A single bolt clamps the two jaws of a cable connector. It is turned through a plastic drive piece moulded over its head. Heights are from the underside of the head.

- Washer bore 8.6 mm under the head.
- M8 × 1.25 nut, 17 mm long; its near face lies 37.3 to 55.1 mm below, and at least 4 mm of thread must engage at the far end.
- Pull 7.5 kN, at worst 10 kN.
- The plastic has a neck, 10.2 mm outside, 8.3 mm up. It must break at 12 N m, where the plastic fails at about 78 MPa in shear, and the upper part must then drop off.
- The lower plastic must stay on, and turn the bolt for removal.
- A surrounding cover ends 11.2 mm up; no steel may stand above it.
- Outdoors; 300,000 a year.

At 10 kN an M8 thread carries 273 MPa, so a boron steel hardened to class 8.8 has ample reserve. Heading and thread rolling suit the number, and zinc flake protects it.

The shank is 60 mm long, which leaves 4.9 mm in the nut at its farthest. The last 30 mm is threaded and covers the nut's nearest position.

The head does three jobs for the plastic. Its 13 mm hexagon drives it. A 12.5 mm collar below, 1.1 mm high, leaves the hexagon overhanging, so plastic flows under it and cannot lift off. Above stands a cone, 9 mm across at its base and 5 mm at its tip.

The cone cores the neck: 8.3 mm up it measures 7.3 mm, and a ring of 10.2 by 7.3 mm reaches 78 MPa at 12 N m. Its sides slope 22° from the axis, too steep to hold the broken piece. It ends 11.2 mm up, level with the cover.

The model, in OpenSCAD:

```openscad
// Bolt.

$fn = 96;

BOLT_D = 8;
BOLT_L = 60;
BOLT_POINT = 0.8;
HEAD_AF = 13;
HEAD_H = 6.2;
COLLAR_D = 12.5;
COLLAR_H = 1.1;
// it cores the neck, and is too steep to hold the broken head
CONE_D = 9;
CONE_TIP = 5;
CONE_TOP = 11.2;
FILLET_R = 0.2;

function arc(x, y, r, a0, a1, n = 12) =
    [for (i = [0:n]) let (a = a0 + (a1 - a0) * i / n) [x + r * cos(a), y + r * sin(a)]];

// shank, collar and cone, joined by a core inside the head
module turned() {
    rotate_extrude()
        polygon(concat(
            [[0, -BOLT_L],
             [BOLT_D / 2 - BOLT_POINT, -BOLT_L],
             [BOLT_D / 2, -BOLT_L + BOLT_POINT]],
            arc(BOLT_D / 2 + FILLET_R, -FILLET_R, FILLET_R, 180, 90),
            arc(COLLAR_D / 2 - FILLET_R, FILLET_R, FILLET_R, -90, 0),
            [[COLLAR_D / 2, HEAD_H / 2],
             [CONE_D / 2, HEAD_H / 2],
             [CONE_D / 2, HEAD_H],
             [CONE_TIP / 2, CONE_TOP],
             [0, CONE_TOP]]
        ));
}

module head() {
    translate([0, 0, COLLAR_H])
        cylinder(r = HEAD_AF / 2 / cos(30), h = HEAD_H - COLLAR_H, $fn = 6);
}

union() {
    turned();
    head();
}
```
